- Seals a steel ballast bar to the PP plate of a pool vacuum head, for good, in water down to 3 m. Number: 240,000 a year.
- Datum: the tops of two parallel walls, 22.5 mm above the plate. They are 21.4 mm apart inside and 28.6 mm over their outer faces at the top.
- The bar, 12 x 20 x 92 mm, stands on the plate midway between them and must not rattle.
- Round the bar is a PP kerb, 16.3 x 96.0 mm outside and 2.5 mm high, with a 0.6 mm lead-in.
- Along each long side a ledge leaves a groove 1.3 mm wide beside the kerb. The ends are open to a fixture. The plate is 2.5 mm thick here, and flat and open to a welding horn from below.
- Bare feet and liners touch the top.

The seal must be permanent and the plate is PP, so the cover is PP too, welded by ultrasound. It is moulded as a box open below, with draft throughout and no slides.

Its rim is 1.6 mm thick and 16.0 x 95.4 mm inside. The long sides overfill their 1.3 mm grooves by 0.3 mm and melt on both faces; each end overlaps the kerb by 0.3 mm. The rim stops 0.5 mm above the plate, which leaves room for melt. The horn must press on the plate from below, within 5 mm of the weld; through the lid it would be over 20 mm away, too far for PP. The fixture must back the ends, which have no ledge to stop them spreading.

The lid, 29.5 x 103 mm, lands on both walls and ends the weld travel. Its upper edges are rounded for feet and liner. That alone would leave its four upright corners square and sharp, so they are rounded too, to 3 mm. At 3 m, 0.03 MPa on the 2 mm roof over a span of about 16 mm gives only 1 MPa. The long sides carry more, about 3 MPa where they are 1.6 mm thick, over a free height of about 21 mm; PP bears that too.

Two saddles, 1.2 mm thick, are 11.8 mm wide between their jaws. The bar crushes them by 0.1 mm a side, which stops the rattle without a pad. The seal still needs a leak test.

CAD program (CadQuery, mm):

```python
"""Weight cover. Origin: middle of the face that lies on the channel walls."""

from math import radians, tan
import cadquery as cq

DRAFT, RIB_DRAFT = 1, 0.5  # degrees
FLOOR_GAP, PLATE = 5.5, 2.5
DECK = FLOOR_GAP + PLATE
WALL_TOP = 30.5
COVER_LENGTH, COVER_WIDTH, COVER_TOP, COVER_R = 103, 29.5, 3, 2.2
COVER_CORNER_R = 3  # upright corners; larger than COVER_R, so that the top rounding runs on round them
BOX_LENGTH, BOX_WIDTH, BOX_R = 99, 19.6, 2
BOX_WALL, BOX_ROOF = 1.6, 2
FLASH_GAP = 0.5
WEIGHT_WIDTH = 12
WEIGHT_HEIGHT = 20
WEIGHT_PLAY = 0.3  # at each side in the kerb, and twice that on top
SADDLE, SADDLE_PITCH, SADDLE_DEPTH, SADDLE_LEAD, CRUSH = 1.2, 80, 8, 4, 0.1
BOX_HEIGHT = WALL_TOP - DECK - FLASH_GAP
MOUTH = BOX_WIDTH - 2 * BOX_WALL - 2 * BOX_HEIGHT * tan(radians(RIB_DRAFT))  # inside the cover's rim
MOUTH_LENGTH = BOX_LENGTH - BOX_WIDTH + MOUTH

cover = (
    cq.Workplane("XY")
    .placeSketch(cq.Sketch().rect(COVER_WIDTH, COVER_LENGTH).vertices().fillet(COVER_CORNER_R))
    .extrude(COVER_TOP, taper=DRAFT)
    .faces(">Z").edges().fillet(COVER_R)
)
box = (
    cq.Workplane("XY")
    .placeSketch(cq.Sketch().rect(BOX_WIDTH, BOX_LENGTH).vertices().fillet(BOX_R))
    .extrude(-BOX_HEIGHT, taper=RIB_DRAFT)
)
cavity = (
    cq.Workplane("XY", origin=(0, 0, -BOX_HEIGHT))
    .placeSketch(cq.Sketch().rect(MOUTH, MOUTH_LENGTH).vertices().fillet(BOX_R / 2))
    .extrude(BOX_HEIGHT + COVER_TOP - BOX_ROOF, taper=RIB_DRAFT)
)
cover = cover.union(box).cut(cavity)

# thin saddles, which the weight crushes as the cover is pressed over it
seat, nip = DECK + WEIGHT_HEIGHT + 2 * WEIGHT_PLAY - WALL_TOP, WEIGHT_WIDTH / 2 - CRUSH
toe, wall = seat - SADDLE_DEPTH - SADDLE_LEAD, (MOUTH + BOX_WALL) / 2
side = [
    (wall, COVER_TOP / 2),
    (wall, toe),
    (nip + SADDLE_DEPTH * tan(radians(DRAFT)), seat - SADDLE_DEPTH),
    (nip, seat),
]
root = SADDLE / 2 + (COVER_TOP / 2 - toe) * tan(radians(RIB_DRAFT))  # half the thickness at the top
section = (
    cq.Workplane("YZ")
    .polyline([(-SADDLE / 2, toe), (SADDLE / 2, toe), (root, COVER_TOP / 2), (-root, COVER_TOP / 2)])
    .close()
    .extrude(COVER_WIDTH / 2, both=True)
)
saddle = (
    cq.Workplane("XZ")
    .polyline(side + [(-x, z) for x, z in reversed(side)])
    .close()
    .extrude(SADDLE, both=True)
    .intersect(section)
)
for y in (-SADDLE_PITCH / 2, SADDLE_PITCH / 2):
    cover = cover.union(saddle.translate((0, y, 0)))

result = cover
```
